We need the impeller of a smoke fan that aims at 60,000 m3/h in a 664 mm duct, at 3,300 rpm and 160 N m. It sits on a 40 mm shaft against a shoulder, the datum; air flows toward the shoulder. The shaft ends 54 mm upstream of it in an M12 thread for a 60 mm washer. A key 12 mm wide stands 3 mm above the shaft, from 6.5 to 51.5 mm upstream. A pod of 260 mm diameter begins 15 mm downstream. A hand guard upstream means that nothing may lie more than 158 mm from the datum. The air carries soot and water. Balance must reach ISO 21940 G6.3. One per robot, 30 a year.

Twisted blades are hard to fabricate truly alike, so hub and nine blades are one sand casting in A356. At 30 a year a pattern is worth having and a die is not.

The hub is 260 mm across, in line with the pod. The tips reach 656 mm and leave 4 mm to the duct. Blades are set at 55 degrees near the hub and 32 at the tip, where they move faster, and thin from 16 to 6 mm. One blade of about 0.6 kg pulls with some 16 kN, roughly 12 MPa at its root.

Inside the rim the hub is hollow, open upstream, with 2 degrees of draft, which thins the rim from 14 mm at the web to 10.5 at the open edge. An 11 mm web carries the boss. Its bore is 55 mm long, 1 mm more than the shaft, so the washer clamps it. The key bears at 8,000/(3 × 33) = 81 MPa, the tightest figure here. So the casting must be heat-treated to T6, which yields at about 165 MPa; as cast, A356 yields at little more than 80. Nine M8 threads in the web take balancing screws.

The fan misses its aim. It moves about 60,000 m3/h in a bare duct, but only 50,000 as built, with guard, vanes and nozzle in the way: a sixth too little. To make that up by speed takes 3,960 rpm and 1.2² × 160 = 230 N m, or 96 kW at the fan. Steeper blades at 3,300 rpm would take about the same power, and so 1.2³ × 160 = 276 N m. The robot's engine gives 90 kW, of which the drive's losses and the engine's own loads take 23 even now. So no impeller reaches 60,000 within the brief's speed and torque. The lead engineer must choose before the pattern is made: an engine of at least 96 + 23, or about 120 kW, with a larger fan pump and motor, or a robot that moves 50,000. Until then, count on 50,000.

The part in CadQuery (millimetres):

```python
"""Impeller hub with its blades. z runs with the air; the shaft's shoulder, the datum, lies at z = 305."""

import math
import cadquery as cq

BEARING_D = 40
FAN_R, FAN_BLADES, FAN_HUB_R, FAN_HUB_Z, FAN_HUB_L, FAN_BOSS_Z = 328, 9, 130, 150, 115, 305  # at 3300 rpm about 60,000 m3/h in a bare duct, 50,000 as built
FAN_SECTIONS = [(116, 112, 55, 16), (230, 134, 41, 11), (332, 148, 32, 6)]  # radius, chord, angle, thickness
FAN_RIM_T, FAN_WEB_T, FAN_BOSS_R, FAN_TRIM_PCD = 14, 15, 36, 190


def sin(a):
    return math.sin(math.radians(a))


def cos(a):
    return math.cos(math.radians(a))


def tan(a):
    return math.tan(math.radians(a))


def turned(profile):
    """A solid of revolution about z from its half section (r, z), or (r, z, radius) at rounded corners."""
    corners = [p[:2] for p in profile]
    section = cq.Sketch().polygon(corners + corners[:1])
    for r, z, radius in [p for p in profile if len(p) == 3]:
        section = section.reset().vertices(cq.NearestToPointSelector((r, z, 0))).fillet(radius)
    return cq.Workplane("XZ").placeSketch(section.reset()).revolve(360, (0, 0, 0), (0, 1, 0))


WEB_Z = FAN_HUB_Z + FAN_HUB_L - FAN_WEB_T
KEY = (12, 8, 45)
KEY_DEPTH = 5


def blade_section(r, chord, angle, thickness):
    """A cambered section square to the radius: two arcs that run into round edges."""
    half, edge, camber, flanks = chord / 2, 2, 0.06 * chord, []
    for side in (1, -1):
        sag = camber + side * (thickness / 2 - edge)
        way = cq.Vector(half, (sag**2 - half**2) / (2 * sag)).normalized() * (edge * side)
        x, y = half + way.x, way.y
        flanks.append([(-side * x, y), (0, -sag - side * edge), (side * x, y)])
    back, face = flanks
    place = cq.Plane((r, 0, FAN_HUB_Z + FAN_HUB_L / 2), (0, cos(angle), sin(angle)), (1, 0, 0))
    return (
        cq.Workplane(place)
        .moveTo(*back[0])
        .threePointArc(back[1], back[2])
        .threePointArc((half + edge, 0), face[0])
        .threePointArc(face[1], face[2])
        .threePointArc((-half - edge, 0), back[0])
        .wire()
        .val()
    )


def impeller_form(stock=0):
    """Hub and blades as they are cast, with that stock on the ends of the boss."""
    front, inner, taper = FAN_HUB_Z + FAN_HUB_L, FAN_HUB_R - FAN_RIM_T, tan(2)
    blade = cq.Workplane(obj=cq.Solid.makeLoft([blade_section(*section) for section in FAN_SECTIONS]))
    blade = blade.intersect(collar(2 * FAN_HUB_R - 8, 2 * FAN_R, FAN_HUB_Z, front))
    form = turned([(0, WEB_Z - stock), (FAN_BOSS_R - taper * stock, WEB_Z - stock), (FAN_BOSS_R + taper * 4, WEB_Z + 4, 3), (inner, WEB_Z + 4, 8),
                   (inner + taper * (WEB_Z - FAN_HUB_Z), FAN_HUB_Z, 3), (FAN_HUB_R, FAN_HUB_Z, 3), (FAN_HUB_R, front, 3), (FAN_BOSS_R + taper * (FAN_BOSS_Z - front), front, 8),
                   (FAN_BOSS_R - taper * stock, FAN_BOSS_Z + stock), (0, FAN_BOSS_Z + stock)])
    for k in range(FAN_BLADES):
        form = form.union(blade.rotate((0, 0, 0), (0, 0, 1), (180 + 360 * k) / FAN_BLADES))

    def at_root(edge):
        middle = edge.positionAt(0.5)
        return edge.geomType() not in ("LINE", "CIRCLE") and abs(math.hypot(middle.x, middle.y) - FAN_HUB_R) < 0.1

    return form.edges().filter(at_root).fillet(3)


def collar(bore, d, z0, z1):
    return turned([(bore / 2, z0), (d / 2, z0), (d / 2, z1), (bore / 2, z1)])


# Cast in one with its blades. Balanced to ISO 21940 G6.3, by screws in the tapped holes of its web
web = cq.Workplane("XY", origin=(0, 0, WEB_Z))
depth = FAN_BOSS_Z - WEB_Z
bore = web.circle(BEARING_D / 2).extrude(depth)
keyway = web.box(BEARING_D / 2 + KEY[1] - KEY_DEPTH + 0.3, KEY[0], depth, centered=(False, True, False))
trim_holes = (
    cq.Workplane("XY", origin=(0, 0, WEB_Z))
    .polarArray(FAN_TRIM_PCD / 2, 0, 360, FAN_BLADES)
    .circle(8 / 2)
    .extrude(depth)
)

result = impeller_form().cut(bore).cut(keyway).cut(trim_holes)
```
